- Stub axle between a robot's middle link and a leg that swings 90° each way. The leg's servo turns it, and the harness passes through it.
- Datum: hinge axis, and the top face of the upper bearing; heights downward.
- Two bearings, 60 x 78 x 10 mm, stacked from 0 to 20.
- Link above: a 55 mm spigot enters 2 mm, cut out at 180° to fit round the harness duct's wall with 0.15 mm of play; four M3 screws at 24 mm radius, at 50, 130, 230 and 310°.
- Pinion in the leg: module 1.5, 18 teeth, 20°, axis 12.75 mm off centre, from 10.3 to 22.5. It swings 92° either side of 0°. Its support reaches up to 2.6 within 20 mm of the hinge axis.
- Harness plug to pass: 22 x 7 mm.
- Leg's stop faces: 28 mm radius outward, 10 mm off the radius at each limit, from 23.5 down to a shelf at 29.3. The turret goes in from above, through a 72.8 mm bore under the bearings.
- Loads: 18 N m bending; 6.6 N m on a stop.
- Twenty a year.

Gear, axle, duct and stop all have to turn together, so I make them one piece. PA12 is sintered with 0.5 mm of stock on the fitted faces, and the journal is then turned to 60.09 mm for a light press in both bearings.

The centre distance and the pinion fix an internal gear of 35 teeth. It sits inside the journal, where the bearings' inner rings back up its 1.9 mm wall.

The pinion never comes near 180°, so the duct goes there: 24 mm by 12.8 mm inside, narrowing to 8 mm at the plug's ends, enough for the 7 mm plug head first. Its 1.5 mm wall stays 0.6 mm clear of the pinion at either stop, and also keys the turret to the link.

Below the bearings a flange carries a lug 20 mm wide. At 32 mm radius, 6.6 N m is 210 N, under 2 MPa in shear over its 20 x 7.8 mm root. Bending in the flange is still to be tested.

CAD program (build123d, mm):

```python
"""Hinge turret. The link's stub axle, with the hinge's internal gear in its skirt. The duct's wall keys it to the link. This is the turned part, without its blank's stock. z points up from 13.5 mm below the top face of the upper bearing."""

import math
from collections import namedtuple
from build123d import *

PLAY = 0.3  # between printed faces that slide or plug together
LEAD = 0.5  # lead-in chamfers
PRESS = 0.09  # on the diameter of a pressed seat; shoulders keep the ring when the nylon lets go
INSERT_D = {3: 4, 4: 5}
Gears = namedtuple("Gears", "module pinion ring width")
WHEEL_GEARS = Gears(2, 23, 46, 9.5)
HINGE_GEARS = Gears(1.5, 18, 35, 12.2)  # under 2 : 1, so that the servo turns less than once from stop to stop
PRESSURE_ANGLE = 20
RING_BACKLASH = 0.2
WHEEL_OFFSET, HINGE_OFFSET = (g.module * (g.ring - g.pinion) / 2 for g in (WHEEL_GEARS, HINGE_GEARS))
Bearing = namedtuple("Bearing", "bore outside width ring")
HINGE_BEARING = Bearing(60, 78, 10, 2.6)  # 6812
SEAM_Z = 13.5
SEAT_Z = SEAM_Z - 2 * HINGE_BEARING.width
TURRET_LIP, TURRET_WEB_Z, TURRET_SEAT_Z, TURRET_SCREW_R, TURRET_HOLE_R, REGISTER_R = 2.5, 6, 11.5, 24, 20.5, 27.5
DUCT_INNER = -15
DUCT_R = 27.8
DUCT_L = 24
DUCT_WALL, DUCT_CORNER, DUCT_GAP = 1.5, 1, 0.6  # the wall stays this gap clear of the pinion at either stop
STOP_R0, STOP_R1, STOP_W, STOP_Z, OVERRUN = 28, 35.8, 20, -15, 2  # a lug under the turret meets the leg's stop faces this many degrees past each end
STOP_FLANGE_T = 1.5
CUT = Mode.SUBTRACT


def polar(r, angle):
    return r * math.cos(math.radians(angle)), r * math.sin(math.radians(angle))


def block(x0, x1, y0, y1, z0, z1):
    """The box between these faces."""
    (x0, x1), (y0, y1), (z0, z1) = sorted((x0, x1)), sorted((y0, y1)), sorted((z0, z1))
    return Solid.make_box(x1 - x0, y1 - y0, z1 - z0, Plane((x0, y0, z0)))


def rod(place, d, z0, z1):
    """A round bar along the z of a place."""
    return Solid.make_cylinder(d / 2, abs(z1 - z0), Plane(place * Pos(0, 0, min(z0, z1))))


def outline(points, plane=Plane.XZ):
    """The face inside these corners; on XZ they are (radius, height) for a revolve."""
    return plane * Face(Wire.make_polygon([(*p, 0) for p in points]))


def gear_face(module, teeth, tip, root, thinner):
    """Involute teeth, the first on +x. tip and root count in modules from the pitch circle."""
    pitch_r = module * teeth / 2
    base_r = pitch_r * math.cos(math.radians(PRESSURE_ANGLE))
    tip_r, root_r = pitch_r + tip * module, pitch_r - root * module

    def involute(r):
        angle = math.acos(min(base_r / r, 1))
        return math.tan(angle) - angle

    def half(r):
        return math.degrees((math.pi * module / 2 - thinner) / (2 * pitch_r) + involute(pitch_r) - involute(r))

    start = max(root_r, base_r)
    flank = [start, (start + tip_r) / 2, tip_r]
    edges = []
    for k in range(teeth):
        turn, following = 360 * k / teeth, 360 * (k + 1) / teeth
        rise = [polar(r, turn - half(r)) for r in flank]
        fall = [polar(r, turn + half(r)) for r in reversed(flank)]
        gap = [fall[-1], polar(root_r, turn + half(start)), polar(root_r, following - half(start)), polar(start, following - half(start))]
        edges += [Edge.make_three_point_arc(*rise), Edge.make_line(rise[-1], fall[0]), Edge.make_three_point_arc(*fall)]
        edges += [Edge.make_line(a, b) for a, b in zip(gap, gap[1:]) if math.dist(a, b) > 1e-6]
    return Face(Wire(edges))


def ring_gear_room(gears):
    """What an internal gear leaves free; its tips are shortened to clear the pinion's roots."""
    return gear_face(gears.module, gears.ring, 1.25, 0.8, -RING_BACKLASH)


def journal_faces(size, start, end):
    """Turned faces, as (radius, place along the axis): a bearing's journal from its lead-in at start, and its shoulder at end."""
    journal = (size.bore + PRESS) / 2
    return [(journal - LEAD, start), (journal, start + math.copysign(LEAD, end - start)), (journal, end), (size.bore / 2 + size.ring, end)]


TURRET_HOLES = [Pos(*polar(TURRET_SCREW_R, turn)) for turn in (50, 130, 230, 310)]  # for the link's four screws
TURRET_FACES = journal_faces(HINGE_BEARING, SEAM_Z, SEAT_Z)


def duct(wall, z0, z1):
    """The harness's way through a turret, where the pinion never comes, with that much round it."""
    pinion_r = HINGE_GEARS.module * (HINGE_GEARS.pinion + 2) / 2
    with BuildPart() as way:
        with BuildSketch(Plane.XY.offset(z0)) as section:
            Circle(DUCT_R + wall)
            with Locations((DUCT_INNER + wall, 0)):
                Rectangle(DUCT_R, DUCT_L + 2 * wall, align=(Align.MAX, Align.CENTER), mode=Mode.INTERSECT)
            with Locations([polar(HINGE_OFFSET, side * (90 + OVERRUN)) for side in (-1, 1)]):
                Circle(pinion_r + DUCT_GAP + DUCT_WALL - wall, mode=CUT)
            fillet(section.vertices().filter_by(lambda corner: abs(corner.Y) > 1), DUCT_CORNER + wall)
        extrude(amount=z1 - z0)
    return way.part


stock = ()

foot = SEAT_Z - TURRET_LIP
lip, register, flange = TURRET_FACES[-1][0], REGISTER_R + PLAY / 2, foot + STOP_FLANGE_T
shell = [(0, foot), (STOP_R1, foot), (STOP_R1, flange), (lip, flange), *reversed(TURRET_FACES), (register, SEAM_Z), (register, TURRET_SEAT_Z),
         (0, TURRET_SEAT_Z)]
way, wall = duct(0, foot, SEAM_Z), duct(DUCT_WALL, foot, SEAM_Z)
with BuildPart() as turret:
    revolve(outline(shell), Axis.Z)
    if stock:
        add(stock)
    extrude(Pos(0, 0, foot) * ring_gear_room(HINGE_GEARS), amount=TURRET_WEB_Z - foot, dir=(0, 0, 1), mode=CUT)
    add(rod(Pos(), 2 * TURRET_HOLE_R, foot, SEAM_Z), mode=CUT)
    add([rod(place, INSERT_D[3], TURRET_WEB_Z, SEAM_Z) for place in TURRET_HOLES], mode=CUT)
    add(wall)
    add(way, mode=CUT)
    add(block(-STOP_R0, -STOP_R1, -STOP_W / 2, STOP_W / 2, STOP_Z, foot) & rod(Pos(), 2 * STOP_R1, STOP_Z, foot))

result = turret.part
```
